We need insulation between the coils and the steel in the slots of a small motor's stator, eight slots a motor, so 160,000 pieces a year. The stack is 87 mm long. Each slot lies between two 12 mm wide poles set 45° apart. It runs from the backs of the pole shoes, which are flats square to each pole and 28.5 mm from the shaft axis, to a flat floor 38.2 mm from the axis, and opens to the bore through a 2.5 mm mouth. Between each pole and the floor lies one more flat, square to the pole and 37 mm from the axis. Wire of 0.67 mm is wound in through that mouth.

A plastic insulator with a 1.5 mm cheek covers each end of the stack. Its lug enters the slot by 2.5 mm at the middle of the floor; the lug is 4.3 mm wide and 1.2 mm thick. Within the cheek, a post 4.5 mm wide stands across the floor in line with the lug. The supply is 80 V DC. The winding reaches about 120 °C, and its heat has to leave through this piece into the steel.

Heat and voltage pull the thickness opposite ways. At 80 V, 0.25 mm of polyester film is ample to handle and insulate, and doubling it would double the film's resistance to heat. A 130 °C grade covers the 120 °C winding.

The blank is cut on a steel-rule die and folded over a hot mandrel with 0.3 mm inside radii. It lies on the steel all round the slot, including the backs of the pole shoes, and stops at the mouth, so the 2.5 mm opening stays free for winding.

It is 90 mm long: the 87 mm stack plus both 1.5 mm cheeks, so no wire meets a bare steel edge. A notch in the floor at each end, 5 mm wide and 4.3 mm deep, clears the lug by 0.35 mm a side and 0.3 mm at its tip, and the wider post in the cheek by 0.25 mm a side. The lugs then keep the liner from sliding out during winding.

The part in FreeCAD (millimetres):

```python
"""Slot liner. Polyester film that lies on the iron all round one slot, and stands out through both insulators; z runs along the shaft axis, the slot lies out along +x with its mouth toward the shaft, and z = 0 is the middle of the stack."""

import math
import FreeCAD as App
import Part
from FreeCAD import Vector

SHEET, STATOR_SHEETS = 0.5, 174  # the stator's steel sheets; their stamping die counts them off by measured thickness, to the stack's length within half a sheet
STACK_L = SHEET * STATOR_SHEETS
POLES = 8
HALF_SLOT = 180 / POLES
POLE_W = 12
SHOE_BACK = 28.5
YOKE = 37
SLOT_FLOOR = 38.2
SLOT_MOUTH = 2.5
CHEEK_T = 1.5
POST_W = 4.5
LUG_L = 2.5
LINER_T, LINER_R, LINER_L = 0.25, 0.3, STACK_L + 2 * CHEEK_T
LINER_NOTCH_W, LINER_NOTCH_L = POST_W + 0.5, CHEEK_T + LUG_L + 0.3


def turned(point, degrees):
    """A point of the section, turned about the shaft."""
    c, s = math.cos(math.radians(degrees)), math.sin(math.radians(degrees))
    return (point[0] * c - point[1] * s, point[0] * s + point[1] * c)


def rounded_outline(corners):
    """A polygon of (x, y, radius) corners."""
    points = [Vector(x, y, 0) for x, y, _ in corners]
    bends = []
    for k, point in enumerate(points):
        radius = corners[k][2]
        if not radius:
            bends.append([point])
            continue
        back = (points[k - 1] - point).normalize()
        ahead = (points[(k + 1) % len(points)] - point).normalize()
        half_angle = back.getAngle(ahead) / 2
        setback = radius / math.tan(half_angle)
        middle = point + (back + ahead).normalize() * (radius / math.sin(half_angle) - radius)
        bends.append([point + back * setback, middle, point + ahead * setback])
    edges = []
    for k, bend in enumerate(bends):
        edges.append(Part.LineSegment(bends[k - 1][-1], bend[0]).toShape())
        if len(bend) == 3:
            edges.append(Part.Arc(*bend).toShape())
    return Part.Face(Part.Wire(edges))


def slot_side(inset, mouth):
    """Corners of one winding slot, inset from the iron, from its mouth round to its mouth."""
    sin, cos = math.sin(math.radians(HALF_SLOT)), math.cos(math.radians(HALF_SLOT))
    shoe, yoke, neck = SHOE_BACK + inset, YOKE - inset, POLE_W / 2 + inset
    half = [(shoe, (shoe * sin - mouth / 2) / cos), (shoe, neck), (yoke, neck), (yoke, (SLOT_FLOOR - inset - yoke * cos) / sin)]
    return half + [turned((x, -y), 2 * HALF_SLOT) for x, y in reversed(half)]


outside, inside = [[turned(p, -HALF_SLOT) for p in slot_side(inset, SLOT_MOUTH)] for inset in (0, LINER_T)]
inside[0], inside[-1] = [(x + LINER_T * math.cos(math.radians(HALF_SLOT)), y + math.copysign(LINER_T * math.sin(math.radians(HALF_SLOT)), y)) for x, y in (outside[0], outside[-1])]
folded = lambda corners, radius: [(*p, radius * (0 < k < len(corners) - 1)) for k, p in enumerate(corners)]
outline = rounded_outline(folded(outside, LINER_R + LINER_T) + folded(inside, LINER_R)[::-1])
liner = outline.translated(Vector(0, 0, -LINER_L / 2)).extrude(Vector(0, 0, LINER_L))
for end in (1, -1):  # the insulators' lugs hold it by these notches
    corner = Vector(SLOT_FLOOR - 0.5, -LINER_NOTCH_W / 2, end * LINER_L / 2 - LINER_NOTCH_L)
    liner = liner.cut(Part.makeBox(1, LINER_NOTCH_W, 2 * LINER_NOTCH_L, corner))

result = liner
Part.show(result)
```
